- One of the long markers on a backgammon board that show where a row of men stands. Light and black ones take turns on a walnut ground.
- Men are 36.5 mm across, and rows stand 37 mm apart.
- The marker starts at the tray wall and points to the middle of the field. A diamond ornament begins 191.5 mm from the wall.
- The surrounding veneer is 0.6 mm thick and is cut to follow the marker's outline. Both are pressed on one core and sanded flush.
- A scratch 0.3 mm deep may not remove it.
- Needed: 36,000 a year.

Paint or print would go with the first deep scratch, so the marker is a piece of veneer as thick as its surroundings, 0.6 mm. Oak is light enough to stand out from both walnut and black.

It is a slim triangle, 35 mm wide at the wall. At a pitch of 37 mm that leaves 2 mm of ground between neighbours, so each marker stays separate.

Its sides would meet at 168 mm, but the last 7 mm would be less than 1.5 mm wide and would break off in handling. The tip is therefore rounded to 0.8 mm, which ends the marker at about 161 mm, some 30 mm short of where the ornament begins.

The laser cuts it, with its kerf allowed for so that the piece fills its opening.

The part in OpenSCAD (millimetres):

```openscad
// Light point.

$fn = 96;

VENEER = 0.6;
POINT_W = 35;
POINT_L = 168;
POINT_TIP_R = 0.8;

// A leaf of veneer.
module veneer() {
    linear_extrude(VENEER) children();
}

module point() {
    half_angle = atan(POINT_W / 2 / POINT_L);
    tip_y = POINT_L - POINT_TIP_R / sin(half_angle);
    steps = $fn / 2;

    polygon(concat(
        [[-POINT_W / 2, 0], [POINT_W / 2, 0]],
        [for (i = [0:steps])
            let (a = half_angle + i * (180 - 2 * half_angle) / steps)
            [POINT_TIP_R * cos(a), tip_y + POINT_TIP_R * sin(a)]]
    ));
}

veneer() point();
```
